Two upright side plates of a camera cage must be pulled up against the deck above them by a single screw. Design the piece that does it.

Take the screw's axis as datum, x across the craft, depth down from the deck's underside. The side plates have their inner faces at x ±11.75 and are 2.5 mm thick. Each has a slot 6.6 mm long and 2.8 mm high, centred on the screw, with its upper edge at depth 0.1 mm. Above the slot a tab of the side plate rises 2 mm into the deck, so 2.1 mm of material stays over it. The deck is phenolic laminate, 2 mm thick and 11 mm wide from front to back at the screw.

The M3 screw comes down through the deck and its tip reaches depth 4.0 mm. Tightening it closes the 0.1 mm and should leave about 40 N of pull, 20 N at each slot. The second side plate swings in over this piece during assembly.

The craft vibrates and crashes. Make 2,000 a year.

The take-up is so small that stiffness decides. A bar 2.5 mm thick and 8.8 mm wide over a 26 mm span bends 0.02 mm under 40 N in aluminium. In phenolic laminate it would bend 0.13 mm.

The deck bends too: as a bar 2 mm thick and 11 mm wide over the 23.5 mm between the side plates, about 0.15 mm under 40 N. With the aluminium brace that makes 0.17 mm, so a take-up of 0.1 mm would leave only about 24 N. The side plates' designer is therefore asked to move the slots down by 0.07 mm, still 2.8 mm high, so that their upper edges lie at depth 0.17 mm. The brace sits 0.07 mm lower with them, its lower face at depth 2.67 mm, and closing the 0.17 mm leaves the 40 N. Even so a brace of phenolic laminate would leave only about 24 N, for with the deck it would need 0.28 mm.

The thread is a press nut in a 4.2 mm hole, fitted from below so that the screw pulls its flange onto the brace. Such nuts suit sheet up to about 107 HB. That rules out 7075, at 150 HB, and leaves 6061-T6, at 95.

Beside the hole 4.6 mm of width remains: 20 × 13 = 260 N mm over 4.8 mm³ is 54 MPa, well under the yield of about 275.

It is routed from sheet. Tabs 6.2 mm long enter the slots; their corners are rounded 0.4 mm to lead in, and their roots are relieved for the cutter.

CAD program (CadQuery, mm):

```python
"""Cage brace. z runs up from its lower face, which lies at depth 2.67 mm before the screw is tightened."""

import cadquery as cq

PLATE_T = 2.5  # side plates and brace
CAGE_W = 23.5  # between the side plates
CAGE_IN = CAGE_W / 2
CAGE_OUT = CAGE_IN + PLATE_T
NUT_HOLE = 4.2
MORTISE_R = 0.8  # cutter relief at the roots of the tabs
TAB_LEAD = 0.4  # rounded tab corners lead into the slots
BRACE_TAB_L = 6.2
BRACE_HALF = [  # a bow tie under the deck
    (4, 4.4), (CAGE_IN - 2.5, 5), (CAGE_IN, 5),
    (CAGE_IN, -5), (CAGE_IN - 2.5, -5), (4, -4.4),
]

bow_tie = (
    cq.Workplane("XY")
    .polyline(BRACE_HALF + [(-x, y) for x, y in reversed(BRACE_HALF)])
    .close()
    .extrude(PLATE_T)
)
bow_tie = bow_tie.edges("|Z").filter(lambda e: abs(e.Center().x) < 5).fillet(6)
bow_tie = bow_tie.edges("|Z").filter(lambda e: 9 < abs(e.Center().x) < 10).fillet(3)
bow_tie = bow_tie.edges("|Z").filter(lambda e: abs(e.Center().x) > 11).fillet(TAB_LEAD)

tabs = (
    cq.Workplane("XY")
    .rect(2 * CAGE_OUT, BRACE_TAB_L)
    .extrude(PLATE_T)
    .edges("|Z")
    .fillet(TAB_LEAD)
)

# pulled up by the lone deck screw, its tabs hold the side plates against the deck; the brace is modelled unbent
brace = (
    bow_tie.union(tabs)
    .faces(">Z")
    .workplane(origin=(0, 0, 0))
    .hole(NUT_HOLE)
    # dog-bones in the inside corners
    .faces(">Z")
    .workplane(origin=(0, 0, 0))
    .rarray(2 * (CAGE_IN + MORTISE_R * 2 / 3), BRACE_TAB_L + 2 * MORTISE_R * 2 / 3, 2, 2)
    .circle(MORTISE_R)
    .cutThruAll()
)

result = brace
```
